- Holds one side of a drone's flight camera, lets it tilt by hand through 45 degrees and keeps it there in flight, damping vibration.
- Seat: a 13 mm hole in an upright 2 mm plate. A notch opens from it, 6 mm wide on a 6.5 mm radius, with end centres 45 degrees apart, the lower one straight behind the pivot.
- The camera's side lies 2 mm inside the plate's inner face. Its M2 screws are on the pivot axis and 4 mm from it, straight behind when the camera is level.
- The same piece has to serve on the left and on the right.
- It is pushed in from the inside by hand, without tools.
- 1,000 a year. The shop routs sheet and moulds small plastics; its printer runs only rigid filament.

Damping and holding by friction both want something soft, so I make this a grommet in soft TPU, moulded since the printer can't run it.

A 16 mm flange, 2 mm thick, fills the space between camera and plate. The neck is 13.2 mm in a 13 mm seat. The groove between flange and bead is 1.9 mm on a 2 mm plate, so it pinches lightly. The bead is 14.2 mm, with a 0.7 mm chamfer to start it through the hole, and is soft enough to strip out of a plain two-plate mould.

The camera's own screws pass through and squeeze the whole grommet, which sets the friction; how well that holds needs a test.

A 6 mm lug on the neck runs in the notch and stops the tilt at both ends. There are three screw holes: the pivot, and one for each hand at 45 degrees either way.

CAD program (build123d, mm):

```python
"""Camera insert."""

from math import cos, radians, sin
from build123d import *

SIDE_T = 2
M2_CLEAR = 2.2
GRIP = 0.2  # the neck is this much larger than its seat
CAMERA_TILT = 45
CAMERA_SCREW_PITCH = 4
INSERT_SEAT, INSERT_FLANGE_D, INSERT_FLANGE_T = 13, 16, 2
INSERT_BEAD_D, INSERT_BEAD_T, INSERT_LEAD_IN, INSERT_PINCH = 14.2, 1.2, 0.7, 0.1  # flange and bead pinch the plate between them
LUG_D = 6  # on the insert's neck; it runs in a notch of the seat, whose ends stop the tilt
UP = (Align.CENTER, Align.CENTER, Align.MIN)


def turned(x, y, angle):
    c, s = cos(radians(angle)), sin(radians(angle))
    return x * c - y * s, x * s + y * c


# A grommet of soft TPU (85A), tight in the side plate; it turns with the camera, which bears on z = 0.
# The camera's own screws (M2 x 7) squeeze it, and so clamp the tilt
groove_top = INSERT_FLANGE_T + SIDE_T - INSERT_PINCH
with BuildPart() as part:
    Cylinder(INSERT_FLANGE_D / 2, INSERT_FLANGE_T, align=UP)
    Cylinder((INSERT_SEAT + GRIP) / 2, groove_top, align=UP)
    with Locations((INSERT_SEAT / 2, 0)):
        Cylinder(LUG_D / 2, groove_top, align=UP)
    with Locations((0, 0, groove_top)):
        Cylinder(INSERT_BEAD_D / 2, INSERT_BEAD_T, align=UP)
    chamfer(part.edges().sort_by(Axis.Z)[-1], INSERT_LEAD_IN)
    # the camera's second screw has a hole for the right side and one for the left
    with Locations((0, 0), *[turned(CAMERA_SCREW_PITCH, 0, way * CAMERA_TILT) for way in (1, -1)]):
        Hole(M2_CLEAR / 2)

result = part.part
```
